Each prosthetic hand has six identical worm drives, so 1,800 worms a year. The worm turns at up to 470 rpm in lithium EP grease without MoS2 or PTFE, at a friction of 0.11, and must hold its load with the motor off.

Datum: the point on the worm's axis nearest the wheel; x away from the motor.
- Wheel: hardened steel, 24 teeth, module 0.4, 25° flanks, 3.75 mm wide, throated. Centres 7.2 mm, ratio 24:1.
- Housing bore: 6 mm.
- Motor shaft: 2 mm, ending at x = −4, with a 0.8 mm cross pin at x = −5. It delivers 0.17 N m and must take no thrust.
- Rear bush: bore 3 mm, x = −12.8 to −10. Thrust bearing, bore 3 mm, x = −10 to −6.5.
- Nose bush: bore 1.6 mm, x = 1.7 to 3.2. Its flange takes forward thrust.

The wheel pushes along the axis with up to 350 N when running and 667 N at rest. End play: about 0.1 mm, to keep backlash low.

A ratio of 24:1 on 24 teeth means one start, and the centres leave a pitch diameter of 14.4 − 9.6 = 4.8 mm. The lead of 1.26 mm then gives 4.8°, which locks above a friction of 0.076. The grease's 0.11 is 1.5 times that.

Against a hardened wheel I use O1 tool steel, turned, hardened to 60 HRC and phosphated. Both journals are ground.

The thread is 5.6 mm across, 0.2 mm clear of the bore all round. It runs from x = −3.2 to 1.6, and its front face meets the nose bush's flange with 0.1 mm of play. A collar from x = −6.5 to −5.5, also 5.6 mm across, rests on the thrust bearing. The balls press on a circle of about 5.5 mm. The bare shank, 3.7 mm across, would end 0.9 mm inside that circle and hold the bearing's ring only at the inner edge, so that the balls bend it. The slot cuts 0.25 mm into the collar's front and leaves 0.75 mm behind it.

The shaft enters a 2.03 mm bore, 8.9 mm deep, with 0.3 mm free at its end. The cross pin sits in a slot 1.5 mm long, so it turns the worm but lets it move at least 0.27 mm either way before the slot's round end meets the pin. That is more than the end play, and thrust never reaches the motor's shaft. The 0.17 N m puts about 60 N on each side of the slot.

The part in CadQuery (millimetres):

```python
"""Worm. It floats on the shaft's cross pin, so that its thrust goes to the bearing or the nose bush's flange and never to the motor's shaft."""

import math
import cadquery as cq

MODULE = 0.4
FLANK = 25
WORM_PD = 4.8  # lead angle under 5 degrees: it holds a grip without current
LEAD = math.pi * MODULE
WORM_REAR, WORM_THREAD, WORM_TIP, WORM_NOSE_D = -12.6, (-3.2, 1.6), 3.1, 1.6
WORM_PIN_X = -5.0
WORM_SLOT = (1.5, 0.95)
WORM_SOCKET = 8.9
BEARING_BORE = 3.0
BEARING_SEAT = (-10.0, -6.5)
WORM_COLLAR = -5.5  # front of the collar that backs the bearing's ring under its balls; it is as wide as the thread
SHAFT_D = 2.0
RUN = 0.03

PX = (1, 0, 0)
PZ = (0, 0, 1)


def turned(*profile):
    """A profile of (x, radius) revolved about X."""
    return cq.Workplane("XY").polyline(profile).close().revolve(360, (0, 0, 0), PX)


def half(r):
    """Half the groove's width at radius r."""
    return LEAD / 4 + (r - WORM_PD / 2) * math.tan(math.radians(FLANK))


tip, root, (start, end) = WORM_PD / 2 + MODULE, WORM_PD / 2 - 1.25 * MODULE, WORM_THREAD
nose, seat = (WORM_NOSE_D - RUN) / 2, (BEARING_BORE - RUN) / 2

helix = cq.Wire.makeHelix(LEAD, LEAD, WORM_PD / 2).moved(cq.Location(cq.Plane((0, 0, 0), PZ, PX)))
one_turn = (
    cq.Workplane("XZ")
    .polyline([(-half(root), root), (half(root), root), (half(tip + 0.1), tip + 0.1), (-half(tip + 0.1), tip + 0.1)])
    .close()
    .sweep(cq.Workplane(obj=helix), isFrenet=True)
)

worm = turned(
    (WORM_REAR, 0), (WORM_REAR, seat - 0.15), (WORM_REAR + 0.3, seat), (BEARING_SEAT[1], seat),
    (BEARING_SEAT[1], tip), (WORM_COLLAR, tip), (WORM_COLLAR, root - 0.05), (start, root - 0.05), (start, tip),
    (end, tip), (end, nose), (WORM_TIP - 0.15, nose), (WORM_TIP, nose - 0.15), (WORM_TIP, 0),
)
for k in range(-3, 2):
    worm = worm.cut(one_turn.translate((k * LEAD, 0, 0)))

# the shaft's socket, with the drill's point beyond it
drill, bore = (SHAFT_D - 0.2) / 2, (SHAFT_D + RUN) / 2
socket_end = WORM_REAR + WORM_SOCKET
worm = worm.cut(turned(
    (WORM_REAR, 0), (WORM_REAR, bore), (socket_end, bore), (socket_end, drill),
    (socket_end + 0.6, drill), (socket_end + 0.6 + 0.6 * drill, 0),
))

# the cross pin's slot
worm = worm.cut(cq.Workplane("XY").center(WORM_PIN_X, 0).slot2D(*WORM_SLOT).extrude(3, both=True))

result = worm
```
